A wrist joint of a robot arm is open at one end, where its driver board and cables sit. It needs a removable cover that keeps dust and splashes out. Datum: the housing's end face, z outward.

- Housing: 80 mm outside, bore 73.4 mm with a short lead-in; the bore is free for 8 mm inward. Two notches in its face let a blade lift the cover.
- Three standoffs with M3 threads end at z 2.6, on a 47.5 mm circle. They carry the cover.
- The tallest part inside, a cable tie, reaches z 1.8. The cables need the middle 66 mm clear.
- A stick-on disc, 58 mm across and 1 mm thick, hides the screws and should lie flush.
- People touch it: no sharp edges, no screw heads.
- Opened by dealers for service; 300 a year.

The cover must seal round its edge yet be held down near its middle. It is turned from 6061-T6 bar, which gives a true round spigot for an O-ring without any mould.

The spigot is 73.25 mm across and reaches 6 mm into the housing. Its groove has a 71 mm root and is 2 mm wide. A 1.5 mm cord is left with 1.2 mm between root and bore, a squeeze of 20%. The seal is radial, so it does not depend on how hard the screws pull.

The inner face rests on the standoffs at z 2.6, and the rim stays 0.2 mm off the housing. With both touching, the screws would bend the 2.4 mm floor. That floor takes the countersunk M3 heads.

A recess 58.4 mm wide and 1 mm deep holds the disc flush over them. Inside, a 67 mm bore clears the cables. The outer edge has a 1.5 mm chamfer, and the piece is tumbled before painting. Spigot and groove are masked and stay bare: the spigot has only 0.075 mm a side in the bore, which a coat of 0.08 mm would fill.

The model, in build123d:

```python
"""Small cap. The housing's end face, the brief's datum, lies at z = 44 here; z points outward."""

import math
from collections import namedtuple
from types import SimpleNamespace
from build123d import *

Z = Vector(0, 0, 1)
CLEAR = {2.5: 2.9, 3: 3.4, 4: 4.5, 5: 5.5, 6: 6.6, 8: 9, 10: 11}
LEAD = 0.5  # lead-in chamfer
PLATE_T = 3
LID_T = 1
CAP_SPIGOT = 6
Bearing = namedtuple("Bearing", "name bore d width race")
B6800, B6803, B6805 = Bearing("6800", 10, 19, 5, 12.9), Bearing("6803", 17, 26, 5, 19.9), Bearing("6805", 25, 37, 7, 28.8)
LARGE = SimpleNamespace(
    name="Large", d=116, out=-68, top=62, cap=70, branch_d=110, branch=70, blend=4, lid_d=90,
    wall=5, mouth=107.4, branch_room=(94, 66),
    hub_d=90, hub_t=14, ring_n=8, ring_m=5, ring_l=20, ring_z=7.5, ring_position=0.03, hub_m=6, hub_l=20, hub_pcd=52, hub_pilot=32,
    dowel=5, key_r=40, key_angles=(45, 135),  # two dowels carry the torque into the next link, which fits one way only
    gear_flange=107, gear_d=86, gear_seat=-50, gear_flange_t=10, seat_t=12, gear_m=5, gear_l=20, gear_n=8, gear_pcd=96,  # size 25 strain wave gear
    gear_back=-26, spline_d=66, race_d=72, wave=(-42, -30), cup_floor=-50,
    case_d=85, case=(-18, 27), case_m=4, case_l=60, case_pcd=77, stator_d=69, stator_bore=42, stator=(-15, 17), journals=(-16, 18),
    bearing=B6805, rotor_bore=28, shaft_bore=21.5, cup_seal=(24, 32, 4), shield_seal=(25, 32, 4),
    tube_d=20, tube_bore=15, tube_bearing=B6803, saddle_d=34,
    brake_d=69, brake_t=15, brake_m=3, brake_l=20, brake_pcd=61, brake_hex=28, encoder_d=32, posts=(20, 6, 8), cap_l=8,
    board_d=102, board_t=2, core=1.5, loom_r=47, lead_d=5, lead_r=30.5, motor_r=47, flange_bore=70, collar=(5, 7),
    power_core=3, poles={"plus": 4, "minus": 5}, brake_at=(33, 12), encoder_at=(-4, -26.5),
    bus={"tube": [(-38, 18), (-38, -18), (-40, 4), (-40, -4)], "branch": [(27, 33), (12, 23), (22, 19), (29, 22)], "wrist": [(-26, 19), (-26, -19)]},
)
SMALL = SimpleNamespace(
    name="Small", d=80, out=-52, top=44, cap=50, branch_d=76, branch=50, blend=3, lid_d=58,
    wall=4, mouth=73.4, branch_room=(62, 44),
    hub_d=62, hub_t=11, ring_n=6, ring_m=4, ring_l=16, ring_z=6, ring_position=0.025, hub_m=4, hub_l=14, hub_pcd=29, hub_pilot=18,
    dowel=3, key_r=27, key_angles=(60, 120),
    gear_flange=73, gear_d=56, gear_seat=-39, gear_flange_t=6, seat_t=9, gear_m=4, gear_l=14, gear_n=6, gear_pcd=65,  # size 14 strain wave gear
    gear_back=-26, spline_d=38, race_d=42, wave=(-37, -29), cup_floor=-40,
    case_d=55, case=(-21, 10), case_m=3, case_l=45, case_pcd=47.5, stator_d=40, stator_bore=26, stator=(-18, 1), journals=(-19, 3),
    bearing=B6803, rotor_bore=19.5, shaft_bore=13.5, cup_seal=(16, 22, 3), shield_seal=(17, 23, 3),
    tube_d=12, tube_bore=8, tube_bearing=B6800, saddle_d=27,
    brake_d=40, brake_t=12, brake_m=2.5, brake_l=16, brake_pcd=33, brake_hex=19, encoder_d=22, posts=(18, 6, 8), cap_l=8,
    board_d=68, board_t=1.6, core=1.1, loom_r=31, lead_d=4, lead_r=17, motor_r=28, flange_bore=46, collar=(6, 0),
    power_core=1.6, poles={"plus": 2.5, "minus": 3}, brake_at=(20.5, 8), encoder_at=(-3, -22.5),
    bus={"tube": [(-23, 16), (-23, -16), (-28.5, 3.5), (-28.5, -3.5)], "branch": [(15, 25.5), (6, 17.3), (14, 12.5), (19.5, 18.5)]},
)
for size in (LARGE, SMALL):
    size.seat_d = size.bearing.bore - 1  # under wave generator, brake hub and encoder ring
    size.cup_seal_z = size.cup_floor + 1 - size.cup_seal[2]
    size.brake_top = size.case[1] + size.brake_t
    size.board_z = size.case[1] + size.posts[0]
    size.board_top = size.board_z + size.board_t
    size.plate_z = size.board_top + size.posts[1]
    size.tube_top = size.plate_z + PLATE_T
    size.cap_floor = size.tube_top + size.posts[2]
    size.shaft_ends = (size.cup_seal_z - 1, size.board_z - 0.5)
    size.tube_shoulder = size.board_top + 0.5  # under the output encoder's ring
    size.board_bore = size.tube_bearing.d + 1  # the board lifts off over the tube's bearing
    size.crest = size.tube_top + 4.5  # where motor and brake leads cross under the cap
    size.ring_angles, size.bolt_angles = ([360 * (k + half) / size.ring_n for k in range(size.ring_n)] for half in (0.5, 0))
POST_ANGLES = (0, 120, 240)
Drilling = namedtuple("Drilling", "at along d depth tap thread pitch sink ream", defaults=(0, 0, 0, 0, 0))


def polar(r, angle, z=0):
    return Vector(r * math.cos(math.radians(angle)), r * math.sin(math.radians(angle)), z)


def facing(at, z=Z, x=None):
    return Location(Plane(Vector(at), x_dir=x, z_dir=z))


def plain(at, along, d, depth, sink=0):
    return Drilling(Vector(at), along, d, depth, sink=sink)


def drill(holes):
    """Cuts the holes out of the piece in hand."""
    cutters = []
    for hole in holes:
        r, mouth = hole.d / 2, (hole.tap or hole.ream or hole.d) / 2
        side = [(hole.sink / 2, -1), (hole.sink / 2, 0), (mouth, hole.sink / 2 - mouth)] if hole.sink else [(mouth, -0.5)]
        if hole.thread:
            side += [(mouth, hole.thread), (r, hole.thread)]
        if hole.depth > hole.thread:
            side += [(r, hole.depth)]
        section = Wire.make_polygon([(u, 0, v) for u, v in [(0, side[0][1]), *side, (0, hole.depth + 0.6 * r)]])
        cutters.append(Solid.revolve(Face(section), 360, Axis.Z).moved(facing(hole.at, hole.along)))
    add(cutters, mode=Mode.SUBTRACT)


def broken(profile):
    """A turned profile of (diameter, z) or (diameter, z, chamfer) as plain corners (radius, z)."""
    corners, out = [Vector(p[0] / 2, p[1]) for p in profile], []
    for k, (corner, given) in enumerate(zip(corners, profile)):
        neighbours = (corners[k - 1], corners[(k + 1) % len(corners)])
        out += [corner + (n - corner).normalized() * given[2] for n in neighbours] if len(given) > 2 else [corner]
    return [(p.X, p.Y) for p in out]


def half_section(profile):
    with BuildSketch(Plane.XZ) as section:
        Polygon(*broken(profile), align=None)
    return section.sketch


def cord_groove(s):
    """Root diameter, lower edge and width of the O-ring's groove."""
    return s.mouth - 2.4, s.top - CAP_SPIGOT + 1.5, 2


def cap_profile(s, groove=True):
    low, spigot, rim, (root, z, w) = s.top - CAP_SPIGOT, s.mouth - 0.15, s.top + 0.2, cord_groove(s)
    return [(0, s.cap_floor), (s.mouth - 6.4, s.cap_floor), (s.mouth - 6.4, low), (spigot, low, LEAD),
            *([(spigot, z), (root, z), (root, z + w), (spigot, z + w)] if groove else []),
            (spigot, rim), (s.d, rim), (s.d, s.cap, 1.5), (s.lid_d + 0.4, s.cap), (s.lid_d + 0.4, s.cap - LID_T), (0, s.cap - LID_T)]


def cap_holes(s):
    return [plain(polar(s.case_pcd / 2, a, s.cap - LID_T), -Z, CLEAR[3], s.cap - s.cap_floor, 6.7) for a in POST_ANGLES]


profile = cap_profile(SMALL)
holes = cap_holes(SMALL)

with BuildPart() as piece:
    revolve(half_section(profile), Axis.Z)
    if holes:
        drill(holes)

result = piece.part
```
